Where a wheelchair's armrest stay is tied to the seat frame, an M6 bolt runs level through both and something must hold them apart. The bolt's axis is the datum: it crosses a round aluminium seat tube of 19 mm, and the inner face of the stay, a steel flat 20 mm wide, stands 30.5 mm from the tube's outermost line. The bolt clamps with up to 2 kN in a place that is wiped damp; make ten a year.

This is a plain compression piece, so the gap gives the length, 30.5 mm, and the bolt gives the bore, 6.6 mm. What remains to choose is the outside and the material.

I take 19 mm, the diameter of the seat tube, which also stays within the 20 mm stay. The ring between bore and outside is 249 mm², so 2 kN press it with 8 MPa. Aluminium 6061-T6 is ample, and it puts aluminium against the aluminium tube where water may sit.

It is turned from bar, drilled, parted off and faced, because a spacer with ends out of square would pull the stay askew. The outer edges have 0.5 mm chamfers. The end against the round tube stays flat: it touches along a line, which the modest clamp force allows, and the spacer can go in at any angle.

CAD program (CadQuery, mm):

```python
"""Knee spacer."""

import cadquery as cq

CLEAR = {3: 3.4, 4: 4.5, 5: 5.5, 6: 6.6, 8: 9}  # clearance holes
PIPE = 19
OUTER_X = 194
STAY_X = 236
STAY_T = 4
SPACER_L, SPACER_EDGE = STAY_X - STAY_T / 2 - OUTER_X - PIPE / 2, 0.5

spacer = (
    cq.Workplane("XY")
    .circle(PIPE / 2)
    .extrude(SPACER_L)
    .edges("%CIRCLE")
    .chamfer(SPACER_EDGE)
    .cut(cq.Workplane("XY").circle(CLEAR[6] / 2).extrude(SPACER_L))
)

result = spacer
```
